Job: to lock a garden table's long tie bar to its end supports, and to come out again for winter storage. Heights are from the middle of the bar's tenon; widths are from the support's outer face.

- The wedge stands upright in a slot through the tenon, which is 58 mm high. The slot is 13.6 mm wide with 5.6 mm corner radii. Its inner wall lies 8 mm inside the support's outer face, so the wedge's back meets the support and not the tenon.
- The slot's outer wall is 40 mm from the support at mid-height and slopes 9.5 degrees, wider upward.
- The support's opening runs from −29.75 to +29.75 mm; the wedge must bear on the support above and below it.
- The support is 50 mm thick. Both it and the wedge can shrink by 2 %, and the owner must be able to take that up with a mallet.
- It must not work loose by itself.
- Outdoors all year; 2,000 a year.

Shrinkage sets the height. Support and wedge together lose 2 % of 90 mm, or 1.8 mm, and at a slope of 1 in 6 that needs 11 mm of further drive. The wedge's back therefore rises to +52 mm, 22 mm above the opening. Even after 14 mm of drive, 8 mm still bears on the support. Below, the back runs down to −70 mm, so the tip stands clear of the tenon and can be tapped up from underneath.

A slope of 9.5 degrees is well below the 20 degrees or so at which wood slides on wood, so the wedge holds itself.

It is treated spruce, routed from a planed strip with the grain upright. At 13 mm thick it has 0.6 mm of play in the slot. The outer edges are rounded to 6 mm to clear the slot's corners, while the back's long edges stay square for a full bearing. The two outer corners of the outline have a 15 mm radius.

The part in FreeCAD (millimetres):

```python
"""Wedge. The flat back, at X = 0, bears on the leg."""

from math import radians, tan

import FreeCAD as App
import Part
from FreeCAD import Vector

WEDGE_T, WEDGE_W, WEDGE_EASE = 13, 40, 6  # width at the tenon's middle
WEDGE_TAPER = 9.5  # 1 in 6, self-locking
WEDGE_TIP, WEDGE_HEEL, WEDGE_CROWN = -70, -40, 55  # heights from the tenon's middle
WEDGE_HEAD = 52  # 14 higher than when driven right home: that takes up 2.3, for 1.8 of drying and the bite, and 8 still bears above the mortise
WEDGE_R = 15


def wedge_width(height):
    return WEDGE_W + height * tan(radians(WEDGE_TAPER))


points = [
    Vector(x, y, -WEDGE_T / 2)
    for x, y in [
        (0, WEDGE_TIP),
        (wedge_width(WEDGE_HEEL), WEDGE_HEEL),
        (wedge_width(WEDGE_CROWN), WEDGE_CROWN),
        (0, WEDGE_HEAD),
    ]
]
wedge = Part.Face(Part.makePolygon(points + points[:1])).extrude(Vector(0, 0, WEDGE_T))

# upright edges at the heel and the crown
corners = [
    e for e in wedge.Edges
    if abs(e.CenterOfMass.z) < 0.01 and e.CenterOfMass.x > 0.01
]
wedge = wedge.makeFillet(WEDGE_R, corners)

# outlines of both broad faces, except along the flat back
outlines = [
    e for e in wedge.Edges
    if abs(abs(e.CenterOfMass.z) - WEDGE_T / 2) < 0.01 and e.CenterOfMass.x > 0.01
]
wedge = wedge.makeFillet(WEDGE_EASE, outlines)

result = wedge
Part.show(result)
```
